Design the black louvred panel on the right shin of a red toy robot. It is only for looks: no air passes.

Coordinates in mm: x outward from the robot's middle, z above the floor, y rearward.
- It lies in a pocket 0.6 deep with corners near (x, z) 9.7, 34.4; 37.2, 36.5; 34.6, 24.7; 14.1, 25.1. The top edge passes 22.5, 36.1 and the bottom edge 24.7, 24.7.
- The shin's outside at z 30 is at about y −33 (x 12), −33.5 (x 18), −33 (x 24), −30.5 (x 30) and −26.5 (x 36). It leans back 0.5 per mm of height.
- Holes of 2.16 along y at (18, 30) and (28, 30.5) end on flat faces about 4 behind the outside.
- It gets scraped along walls, and the black must last.
- It must not come off without tools.
- Yearly need: 100,000.

Scraping rules out paint, so the panel is moulded in black ABS. Its underside follows the shin at the pocket's floor, and a thin plate rises 0.4 to 0.5 mm above the red surface, about 1 mm thick in all.

Four nearly level ribs make the louvres. Each takes 86% of its share of the height and rounds up to 1.4 mm proud, which leaves dark grooves of about 0.4 mm between them. Real slots would open the shell to dust and gain nothing. The ribs' rounded flanks let the mould draw straight forward although the shin leans back.

For fastening, two 2 mm pegs on the back pass through the shell and are headed over to 3.4 mm inside. The flat faces there give the heads a square seat on a sloping wall.

CAD program (CadQuery, mm):

```python
"""Shin vent right. It lies on the robot's right, at negative X: the brief's outward x is -X here."""

import math
import cadquery as cq

WALL = 2.0
CORE_TAPER = 0.01  # of the pegs, about 0.6 degrees
SKIN_DRAFT = 2.0  # degrees, where a glossy shell meets its parting
SEAT_GAP = 0.04  # under trim that lies on a shell
POCKET = 0.6
PEG_D, STAKE_D, STAKE_HEIGHT = 2.0, 3.4, 0.9  # the pegs, and their staked heads
CLEFT_WIDTH = 24
SHINS = ((16, 0, 47.5, 41.8, 3, 0.2, 0, 9.8), (26, 0, 46.2, 37.8, 3, 1.5, 0.5, 8.5),
         (36, 0, 44.2, 34.3, 3, 3.8, 2, 7.2), (44.2, 0, 42, 32.6, 3, 6.2, 4, 6.5))
VENT_TOP = ((9.8, 34.3), (22.5, 36), (37.1, 36.4))
VENT_FOOT = ((14.2, 25.2), (24.7, 24.8), (34.5, 24.8))
VENT_RIBS, VENT_PEGS = 4, ((18, 30), (28, 30.5))


def eased(rows, pitch=2.5):
    """Rows at even steps, on curves that pass through the given ones and never overshoot them."""
    steps = [math.hypot(b[0] - a[0], max(abs(b[1] - a[1]) + abs(b[2] - a[2]), abs(b[3] - a[3]))) for a, b in zip(rows, rows[1:])]
    rates = [[(v - u) / h for u, v in zip(a, b)] for a, b, h in zip(rows, rows[1:], steps)]
    slopes = [rates[0], *([2 * p * q / (p + q) if p * q > 0 else 0 for p, q in zip(a, b)] for a, b in zip(rates, rates[1:])), rates[-1]]
    out, count = [], max(round(sum(steps) / pitch), 3 * len(steps))
    for i in range(count + 1):
        s, k = i * sum(steps) / count, 0
        while k < len(steps) - 1 and s > steps[k]:
            s, k = s - steps[k], k + 1
        t, h = s / steps[k], steps[k]
        out.append(tuple((1 + 2 * t) * (1 - t) ** 2 * a + t * (1 - t) ** 2 * h * p + t * t * (3 - 2 * t) * b + t * t * (t - 1) * h * q
                         for a, b, p, q in zip(rows[k], rows[k + 1], slopes[k], slopes[k + 1])))
    return out


FINE_ROWS = eased(SHINS, 0.8)


def lean(row):
    """How much of a row's superellipse lies behind the parting plane, so that its rim has draft."""
    return min((math.tan(math.radians(SKIN_DRAFT)) * row[3] / row[2]) ** (1 / (row[4] - 1)), 0.4)


def spot(row, x):
    """The point of a row at x, in front of the parting plane."""
    z, middle, wide, deep, n, drop, vee, cleft = row
    e, aside = lean(row), math.hypot(x - middle, 1)
    rise = (max(1 - abs((x - middle) / wide) ** n * (1 - e ** n), 0) ** (1 / n) - e) / (1 - e)
    rise -= cleft / deep * max(1 - aside / CLEFT_WIDTH, 0) ** 2
    return x, -deep * rise, z - drop * rise - vee * (1 - aside / math.hypot(wide, 1))


def skin():
    """The front of the left shin around the vent, as a thick solid."""
    rows, grid = eased(SHINS), []
    for x in range(8, 40):
        line = cq.Edge.makeSpline([cq.Vector(*spot(row, x)) for row in rows])
        grid.append([line.positionAt(k / 30) for k in range(31)])
    face = cq.Face.makeSplineApprox(grid, tol=0.002)
    return cq.Workplane(obj=cq.Solid.extrudeLinear(face, cq.Vector(0, 20, 0)))


def surface_y(x, z):
    """Where the front of the shins lies at x and z."""
    k = sum(spot(row, x)[2] <= z for row in FINE_ROWS)
    k = min(max(k, 1), len(FINE_ROWS) - 1)
    a, b = spot(FINE_ROWS[k - 1], x), spot(FINE_ROWS[k], x)
    return a[1] + (b[1] - a[1]) * (z - a[2]) / (b[2] - a[2])


def lifted(x, z, lift):
    """The point at x and z that stands a lift off the front of the shins."""
    y = surface_y(x, z)
    slope = math.hypot(1, surface_y(x + 0.5, z) - surface_y(x - 0.5, z), (surface_y(x, z + 1) - surface_y(x, z - 1)) / 2)
    return cq.Vector(x, y - lift * slope / math.hypot(1, slope / 4), z)


def curve(points):
    """A smooth line through points (x, z) of the parting plane."""
    return cq.Edge.makeSpline([cq.Vector(x, 0, z) for x, z in points], parameters=list(range(len(points))))


def between(first, second, share):
    return tuple((a + (c - a) * share, b + (d - b) * share) for (a, b), (c, d) in zip(first, second))


def pillow(first, second, foot, top, edge):
    """A relief on the front of the shins between two rows of points: foot high at its rim, rounding up to top over edge. It reaches far into the shell."""
    rails = curve(first), curve(second)
    length = rails[0].Length()
    count = min(max(round(length), 14), 44)

    def round_up(distance):
        return 1 - (1 - min(distance / edge, 1)) ** 2.5

    def spread(n):
        return [(k / n + (1 - math.cos(math.pi * k / n)) / 2 * 3) / 4 for k in range(n + 1)]

    grid = []
    for u in spread(count):
        a, b = (rail.positionAt(u) for rail in rails)
        along, width = round_up(min(u, 1 - u) * length), (b - a).Length
        line = []
        for v in spread(12):
            p = a + (b - a) * v
            line.append(lifted(p.x, p.z, foot + (top - foot) * along * round_up(min(v, 1 - v) * width)))
        grid.append(line)
    face = cq.Face.makeSplineApprox(grid, tol=0.015)
    return cq.Workplane(obj=cq.Solid.extrudeLinear(face, cq.Vector(0, 8, 0)))


def peg(x, z, y0, seat):
    """A staked peg from y0 through its seat, with its head."""
    r, head = PEG_D / 2 - CORE_TAPER * (seat - y0), STAKE_D / 2
    return (
        cq.Workplane("XY", origin=(x, 0, z))
        .polyline([(0, y0), (PEG_D / 2, y0), (r, seat), (head, seat), (head, seat + STAKE_HEIGHT), (0, seat + STAKE_HEIGHT)])
        .close()
        .revolve(360, (0, 0, 0), (0, 1, 0))
    )


def peg_seats(pegs, inward):
    """Each peg's x and z, the y of the shell's outside there, and the y of the flat seat of its head."""
    return [(x, z, surface_y(x, z), round(max(lifted(x + dx, z + dz, -inward).y for dx, dz in ((2, 0), (-2, 0), (0, 2), (0, -2))), 1)) for x, z in pegs]


VENT_SEATS = peg_seats(VENT_PEGS, WALL + 0.7)


def make_shin_vent_left():
    vent = pillow(VENT_TOP, VENT_FOOT, 0.4, 0.5, 1)
    rails = [tuple((x + 0.25 * (1 - i), z) for i, (x, z) in enumerate(between(VENT_TOP, VENT_FOOT, (k + share) / VENT_RIBS))) for k in range(VENT_RIBS) for share in (0.07, 0.93)]
    for top, foot in zip(rails[::2], rails[1::2]):
        vent = vent.union(pillow(top, foot, 0.6, 1.4, 1.2))
    vent = vent.cut(skin().translate((0, POCKET - SEAT_GAP, 0)))
    for x, z, y, seat in VENT_SEATS:
        vent = vent.union(peg(x, z, y - 0.15, seat))
    return vent


result = make_shin_vent_left().mirror("YZ")
```
